- The lower half of the skin round a drone arm; the spar inside carries the thrust.
- Datum: the spar's axis, with distances inboard from the motors' axis.
- Runs from the pod at 68 mm to the root collar at 678 mm. The arm is 76 mm round at the pod and about 92 × 104 mm at the root.
- Meets an upper half of the same outline at the spar's mid-plane.
- Bonded to ribs at about 675, 466, 265 and 163 mm, and to a 73 mm spigot at the pod.
- A controller frame, 113 × 53 mm, covers each flank at 214 mm. Its 91 × 39 mm inner part enters the arm, half of it in this shell. Its screws stand 51 mm either side, 21 mm from the mid-plane.
- A finger must reach the leads from below at 214 mm. A flush hatch of 123 × 59 mm fills that opening, and is screwed to the ribs at 163 and 265 mm.
- Rain, sun, 0 to 40 °C. 200 a year.

The skin only has to keep its shape between ribs, so I vacuum-form it in ASA with a 1.3 mm wall. Both halves have the same outline, so one tool serves both.

Towards the root, the flanks lean about 3° so that the shell leaves the tool. Near the pod the section becomes round. Each half stops 0.2 mm short of the mid-plane, and the same at both ends, which leaves room for glue.

A notch about 96 mm long and 20 mm high in each flank admits half of the controller frame, whose rim hides the routed edge. Holes of 2.6 mm clear the frame's screws.

Below, I rout an opening of 124 × 60 mm with 6 mm corners. It is long enough to reach the leads at both ends of the controllers.

The part in build123d (millimetres):

```python
"""Lower arm shell. Built crown up, like the upper one."""

import functools
import math
from build123d import *

BOND = 0.2  # glue line
ARM = ((-695, 45, -52.5, 52.5, 3.5), (-678, 45, -52, 52, 3.5), (-470, 44.5, -47, 47, 3.3), (-270, 44, -42.5, 42.5, 3), (-157, 43, -40, 40, 2.8),
       (-112, 40.5, -39, 39, 2.35), (-68, 38, -38, 38, 2), (-54, 37.7, -37.7, 37.7, 2))
ARM_ROOT, ARM_TIP, ARM_WALL, FLANK_DRAFT = -678, -68, 1.3, 0.055
VENT_AT = -214
VENT_SCREW = (51, 21)
VENT_CUT_H = 40
VENT_NOTCH = (50, 24, 51.5)  # cutter, half its travel, its distance from the spar's axis
HATCH_L, HATCH_W, HATCH_R = 124, 60, 6
CUT, KEEP = Mode.SUBTRACT, Mode.INTERSECT


def polar(radius, angle):
    return radius * math.cos(math.radians(angle)), radius * math.sin(math.radians(angle))


def holes(plane, points, d):
    with BuildSketch(plane) as sketch:
        with Locations(*points):
            Circle(d / 2)
    return sketch.sketch


def oblong(plane, us, vs, radius=0):
    """A rectangle between two values on each axis of the plane."""
    with BuildSketch(plane) as sketch:
        with Locations((sum(us) / 2, sum(vs) / 2)):
            size = abs(us[1] - us[0]), abs(vs[1] - vs[0])
            RectangleRounded(*size, radius) if radius else Rectangle(*size)
    return sketch.sketch


def block(xs, ys, zs):
    return Solid.make_box(xs[1] - xs[0], ys[1] - ys[0], zs[1] - zs[0], Plane((xs[0], ys[0], zs[0])))


def eased(rows, count):
    """Rows at even steps, on curves that pass through the given ones and never overshoot them."""
    steps = [math.hypot(b[0] - a[0], max(abs(v - u) for u, v in zip(a[1:4], b[1:4]))) for a, b in zip(rows, rows[1:])]
    rates = [[(v - u) / h for u, v in zip(a, b)] for a, b, h in zip(rows, rows[1:], steps)]
    slopes = [rates[0], *([2 * p * q / (p + q) if p * q > 0 else 0 for p, q in zip(a, b)] for a, b in zip(rates, rates[1:])), rates[-1]]
    out = []
    for i in range(count):
        s, k = i * sum(steps) / (count - 1), 0
        while k < len(steps) - 1 and s > steps[k]:
            s, k = s - steps[k], k + 1
        t, h = s / steps[k], steps[k]
        out.append([(1 + 2 * t) * (1 - t) ** 2 * a + t * (1 - t) ** 2 * h * p + t * t * (3 - 2 * t) * b + t * t * (t - 1) * h * q
                    for a, b, p, q in zip(rows[k], rows[k + 1], slopes[k], slopes[k + 1])])
    return out


@functools.cache
def fairing(rows, wall=0.0):
    """The arm as a solid along x, or the room one wall inside it."""
    rows, sections = eased(rows, 22), []
    for k, (x, width, bottom, top, full) in enumerate(rows):
        a, b = rows[max(k - 1, 0)], rows[min(k + 1, len(rows) - 1)]
        width, bottom, top = (v - way * wall * math.hypot(1, (b[i] - a[i]) / (b[0] - a[0])) for i, v, way in ((1, width, 1), (2, bottom, -1), (3, top, 1)))
        rays = [polar(1, 15 * i - 90) for i in range(24)]
        rays = [(c / (size := (abs(c) ** full + abs(s) ** full) ** (1 / full)), s / size) for c, s in rays]
        draft = FLANK_DRAFT * min(1, (full - 2) / 0.8)
        points = [Vector(x, (width + draft * (20 - abs(s) * (top - bottom) / 2)) * c, (top + bottom) / 2 + (top - bottom) / 2 * s) for c, s in rays]
        sections.append(Wire([Edge.make_spline(points, periodic=True, parameters=list(range(25)))]))
    return Solid.make_loft(sections)


def arm_half():
    with BuildPart() as half:
        add(fairing(ARM))
        add(fairing(ARM, ARM_WALL), mode=CUT)
        add(block((ARM_ROOT + BOND, ARM_TIP - BOND), (-60, 60), (BOND, 60)), mode=KEEP)
        with BuildSketch():
            with Locations((VENT_AT, -VENT_NOTCH[2]), (VENT_AT, VENT_NOTCH[2])):
                SlotCenterToCenter(2 * VENT_NOTCH[1], VENT_NOTCH[0])
        extrude(amount=VENT_CUT_H / 2, mode=CUT)
        extrude(holes(Plane.XZ, [(VENT_AT + x, VENT_SCREW[1]) for x in (-VENT_SCREW[0], VENT_SCREW[0])], 2.6), 60, both=True, mode=CUT)
    return half.part


def hatch_outline(grow):
    return oblong(Plane.XY, (VENT_AT - HATCH_L / 2 - grow, VENT_AT + HATCH_L / 2 + grow), (-HATCH_W / 2 - grow, HATCH_W / 2 + grow), HATCH_R + grow)


with BuildPart() as shell:
    add(arm_half())
    extrude(hatch_outline(0), 60, mode=CUT)

result = shell.part
```
